- Closes one end of the hollow blade that levels fresh concrete on a screed.
- Datum: the blade's front face and its lower edge.
- The blade is a 6063-T6 aluminium extrusion. Its hollow box lies 0 to 32 mm behind the front face and 56 to 128 mm up. The opening inside is 26 by 64 mm, with walls of 3 and 4 mm.
- A side wing is bolted to the front face, so nothing may stand forward of that face.
- Load: wet concrete up to 200 mm deep, about 5 kPa.
- The blade must keep its strength near the ends, where the wing is bolted.
- Hosed daily.
- 400 a year.

Concrete that sets inside the blade cannot be removed, so the box has to be shut for good. The pressure is slight: 5 kPa on 26 by 64 mm is about 8 N.

A moulded plug could work loose in daily hosing. I use a laser-cut plate of 5052, 3 mm thick like the thinner walls of the box, so that both sides melt evenly when it is tacked by TIG. Only tacks are used, with sealant between them, as a full weld would soften more of the 6063-T6.

The plate measures 72 by 32 mm, flush with the outside of the box, and leaves the rest of the blade's profile open, since nothing there is hollow. Its front edge ends at the blade's face, clear of the wing. The corners have a 2 mm radius.

The part in CadQuery (millimetres):

```python
"""Plough cap."""

import cadquery as cq

PLOUGH_Z = (112, 292)
PLOUGH_T = 4
RIB_Z = (170, 238)
CELL_D = 32
CAP_T = 3

LOWER_RIB, UPPER_RIB = ([z - PLOUGH_Z[0] + k * PLOUGH_T / 2 for k in (-1, 1)] for z in RIB_Z)  # under and over each

plate = (
    cq.Workplane("YZ")
    .center(-CELL_D / 2, (LOWER_RIB[0] + UPPER_RIB[1]) / 2)
    .rect(CELL_D, UPPER_RIB[1] - LOWER_RIB[0])
    .extrude(CAP_T / 2, both=True)
    .edges("|X")
    .fillet(2)
)

result = plate
```
